We need the end wall of the robot's raised head, which holds the operator's controls. It closes a steel tray 410 mm wide inside, with inner bends of radius 5. Positions are x from the centre line and z from the ground. The tray's floor is at z = 35, the hood's underside at about 167.

- Charging block: live M10 studs (±23, 72), M4 screws (±52, 72)
- Camera: nose 82 x 16 at (0, 122), M4 screws from outside at x = ±52
- M16x1 buttons and key: (180, 122), (148, 122), (180, 86)
- M12x1 aerials and fittings: (-180, 118), (-100, 118), (148, 86), (-78, 82)
- M8x1 dock switch: (80, 72)
- Hand socket: 28 diameter at (-140, 72), M4 screws 22 to each side
- Speaker: 45 diameter, behind (100, 112)
- Safety edge's plug: (120, 43)
- Hood: M4 screws (±170, 152)

Loads are hand forces. 300 a year.

Nearly everything here is a hole in a flat wall, so it is a laser-cut S235 plate, 410 x 129 x 5 mm, welded into the tray. Corners of radius 6 clear the tray's bends.

At 5 mm the plate takes threads itself: five turns for the M16x1, M12x1 and M8x1 fittings and seven for M4. They are cut after welding, and only the dock switch has a lock nut behind.

One window of 80 x 24 passes both live studs and leaves 7 mm of air above and below them, 12 at the ends. The camera's nose has 1 mm all round. The speaker sounds through seven 7 mm holes, which keep fingers off its cone. The safety edge's plug gets a notch open to the lower edge.

The part in FreeCAD (millimetres):

```python
"""Head plate."""

import math
import FreeCAD as App
import Part
from FreeCAD import Vector

HEIGHT = 170
SKIN = 3
UNDER_DECK = HEIGHT - SKIN
HEAD_X = 210
HEAD_PLATE = 5
HEAD_BUMPER_Z, HEAD_BUMPER_H = 36, 24  # under the charge contacts
HOOD_SCREW_X = 170
HOOD_SCREW_Z = 152
BELLY_Z = 30
HEAD_FLOOR_Z = BELLY_Z + HEAD_PLATE
CHARGE_Z, CHARGE_SCREW_X, STEREO_Z, STEREO_SCREW_X = 72, 52, 122, 52
RESET_AT, POWER_AT, SPEAKER_AT, ANTENNA_ATS = (180, 122), (148, 122), (100, 112), ((-180, 118), (-100, 118))
KEY_AT, RESCUE_AT, ISOLATOR_AT, HAND_SOCKET_AT = (180, 86), (148, 86), (-78, 82), (-140, 72)
HAND_SOCKET_D = 28
HAND_SOCKET_SCREW = 22
BUTTON_D = 16
ANTENNA_STUD = 12
DOCK_SWITCH_X = 80
HEAD_EDGE_X = 120
SIDES = {1: "right", -1: "left"}
CLEAR = {3: 3.4, 4: 4.5, 5: 5.5, 6: 6.6, 8: 9, 10: 11}


def window(u0, u1, v0, v1, radius):
    """A rounded rectangle between two pairs of edges, as thick as the plate."""
    box = Part.makeBox(u1 - u0, HEAD_PLATE, v1 - v0, Vector(u0, -HEAD_PLATE, v0))
    corners = [e for e in box.Edges if e.BoundBox.YLength > HEAD_PLATE / 2]
    return box.makeFillet(radius, corners)


def pierce(points, d, at=(0, 0)):
    """Round holes through the plate, placed from a centre."""
    return [
        Part.makeCylinder(d / 2, HEAD_PLATE, Vector(at[0] + x, 0, at[1] + z), Vector(0, -1, 0))
        for x, z in points
    ]


def circle(pcd, count=4, start=45):
    turns = [math.radians(start + k * 360 / count) for k in range(count)]
    return [(pcd / 2 * math.cos(t), pcd / 2 * math.sin(t)) for t in turns]


def make_head_plate():
    """The head's end wall, with the charge contacts, stereo camera, speaker, switches, sockets and aerials"""
    half = HEAD_X - HEAD_PLATE
    plate = window(-half, half, HEAD_FLOOR_Z, UNDER_DECK - 3, HEAD_PLATE + 1)
    cuts = [
        window(-40, 40, CHARGE_Z - 12, CHARGE_Z + 12, 4),
        window(-42, 42, STEREO_Z - 9, STEREO_Z + 9, 8),
        window(HEAD_EDGE_X - 6, HEAD_EDGE_X + 6, BELLY_Z, HEAD_BUMPER_Z + HEAD_BUMPER_H / 2, 3),  # for the safety edge's plug
    ]
    cuts += pierce([RESET_AT, POWER_AT, KEY_AT], BUTTON_D)
    cuts += pierce([(DOCK_SWITCH_X, CHARGE_Z)], 8)
    cuts += pierce([*ANTENNA_ATS, RESCUE_AT, ISOLATOR_AT], ANTENNA_STUD)
    cuts += pierce([(0, 0)], HAND_SOCKET_D + 1, HAND_SOCKET_AT)
    cuts += pierce([(s * HAND_SOCKET_SCREW, 0) for s in SIDES], 4, HAND_SOCKET_AT)
    cuts += pierce([(0, 0), *circle(24, 6, 0)], 7, SPEAKER_AT)
    cuts += pierce([(s * x, z) for s in SIDES for x, z in ((CHARGE_SCREW_X, CHARGE_Z), (HOOD_SCREW_X, HOOD_SCREW_Z))], 4)
    cuts += pierce([(s * STEREO_SCREW_X, STEREO_Z) for s in SIDES], CLEAR[4])
    return plate.cut(cuts)


result = make_head_plate()
Part.show(result)
```
